Design the pin on which a crawler robot's brass leg swivels, 32° each way, under a moulded nylon horn. The leg is 0.8 mm thick and 6 mm wide with a 3.4 mm hole; the horn's flat underside is 3.2 mm wide around a 1.5 mm hole, in which a 2 mm screw with a 3.8 mm head forms its thread from below. The screw will be drawn tight, yet the leg must stay free, with no more than 0.3 mm of end play, and must not drop off when the robot is lifted. A stall puts 8.5 N sideways on the pin. The robot runs indoors and dry, without oil, and the yearly need is forty.

A tight screw and a free leg need a hard distance piece between screw head and horn. This one is turned from 303 stainless bar, which cuts freely and runs dry against brass.

Its length is a 0.5 mm flange, the 0.8 mm leg and 0.2 mm of end play: 1.5 mm in all. A seated screw therefore does not pinch the leg. The end and the shoulder that set it are cut with one tool.

The shank is 3.2 mm, 0.2 mm under the leg's hole. With a 0.1 mm edge chamfer its end face is 3.0 mm across, which just fits the horn's 3.2 mm flat. Between the root fillet and the chamfer 0.7 mm of it is straight, so under 8.5 N the leg bears on it at 8.5 / (3.2 × 0.7) = 3.8 MPa.

The 4.5 mm flange is wider than the hole, so it holds the leg up, and narrower than the leg. A 2.1 mm bore passes the screw.

CAD program (CadQuery, mm):

```python
"""Leg bush."""

import cadquery as cq

LEG_T = 0.8
LEG_HOLE_D = 3.4  # swivels on a bush
BUSH_BORE_D, BUSH_EDGE, BUSH_ROOT_R, END_PLAY = 2.1, 0.1, 0.2, 0.2
LEG_BUSH_D, FLANGE_D, FLANGE_T = LEG_HOLE_D - 0.2, 4.5, 0.5
LEG_BUSH_L = FLANGE_T + END_PLAY + LEG_T


def leg_bush_profile():
    """Radius and height along the outside, from the flange up to the end that seats on the horn."""
    flange, shank = FLANGE_D / 2, LEG_BUSH_D / 2
    return [(flange - BUSH_EDGE, 0), (flange, BUSH_EDGE), (flange, FLANGE_T), (shank, FLANGE_T), (shank, LEG_BUSH_L - BUSH_EDGE), (shank - BUSH_EDGE, LEG_BUSH_L)]


bush = (
    cq.Workplane("XZ")
    .polyline([(BUSH_BORE_D / 2, 0), *leg_bush_profile(), (BUSH_BORE_D / 2, LEG_BUSH_L)])
    .close()
    .revolve(360, (0, 0, 0), (0, 1, 0))
)

# the root circle, where the shank meets the flange
reach = FLANGE_D / 2 - BUSH_EDGE
root = cq.selectors.BoxSelector(
    (-reach, -reach, FLANGE_T - BUSH_EDGE),
    (reach, reach, FLANGE_T + BUSH_EDGE),
    boundingbox=True,
)
result = bush.edges(root).fillet(BUSH_ROOT_R)
```
